- Hand lever that unlocks a trailer coupler by drawing back a sprung sleeve. Datum: its pivot; "behind" is toward the trailer.
- Pivot: an 11 mm journal, 4.5 mm long, under a 16 mm washer. The lever's underside runs 10 mm above a plate.
- It drives a link below it through a riveted pin, whose tail through the lever is 6 mm in diameter. The link moves 23.5 mm lengthwise, half behind the pivot and half ahead. Its cross slot accepts the pin 19.5 to 25.5 mm sideways from the pivot.
- Spring pull at the link: up to 74 N. Hand force wanted: 60 N at most; a forced pull of 150 N must do no harm.
- The jack's 57 mm tube stands 122 mm behind and 15 mm to the side. Gloved fingers need about 25 mm beside it.
- Outdoors. Make 20,000 a year.

The hand should push sideways while the link moves lengthwise, so the lever is a flat bell crank. A 23.5 mm short arm gives the stroke with 30° either side of square: 2 × 23.5 × sin 30° = 23.5 mm. The pin then stays 20.4 to 23.5 mm sideways, inside the slot's range.

The grip runs from 26 to 64 mm behind the pivot. At its middle the hand needs 74 × 20.4/45 = 34 N. A longer grip would lower that but crowd the fingers against the jack's tube.

I stamp it from 4 mm S235 strip and turn the grip up to 24 mm height, with a 4 mm inside bend radius, so that a thumb pushes on a broad face and not on an edge. The corners are rounded and tumbled.

The pivot hole is 11.5 mm, with room for paint. The pin's hole is 6.3 mm.

The part in CadQuery (millimetres):

```python
"""Lever."""

import cadquery as cq

STRIP = 4
ARM = 23.5
STUD_HOLE = 11.5
LINK_PIN_HOLE = 6.3
GRIP_FROM, GRIP_TO, GRIP_Y, GRIP_H, GRIP_R = -26, -64, 5, 24, 4  # the upturned thumb grip stays a finger's width from the jack
LEVER_OUTLINE = [(GRIP_TO, GRIP_Y, 0), (GRIP_TO, -8, 8), (13, -13.5, 12), (10, 33, 8), (-9, 33, 8), (-16, GRIP_Y - 3, 3), (GRIP_FROM, GRIP_Y - 3, 2), (GRIP_FROM, GRIP_Y, 0)]  # x, y, radius

root = STRIP + GRIP_R

lever = cq.Workplane("XY").polyline([(x, y) for x, y, _ in LEVER_OUTLINE]).close().extrude(STRIP)
for x, y, r in LEVER_OUTLINE:
    if r:
        lever = lever.edges(cq.selectors.NearestToPointSelector((x, y, STRIP / 2))).fillet(r)
lever = (
    lever.faces(">Z")
    .workplane(origin=(0, 0, 0))
    .hole(STUD_HOLE)
    .pushPoints([(0, ARM)])
    .hole(LINK_PIN_HOLE)
)

bend = (
    cq.Workplane("XZ", origin=(0, GRIP_Y, 0))
    .moveTo(GRIP_TO, 0)
    .lineTo(GRIP_FROM, 0)
    .lineTo(GRIP_FROM, STRIP)
    .lineTo(GRIP_TO, STRIP)
    .close()
    .revolve(90, (0, root, 0), (1, root, 0))
)

grip = (
    cq.Workplane("XY", origin=(GRIP_TO, GRIP_Y + root - STRIP, root))
    .box(GRIP_FROM - GRIP_TO, STRIP, GRIP_H - root, centered=False)
    .edges("|Y and >Z")
    .fillet(8)
)

result = lever.union(bend).union(grip)
```
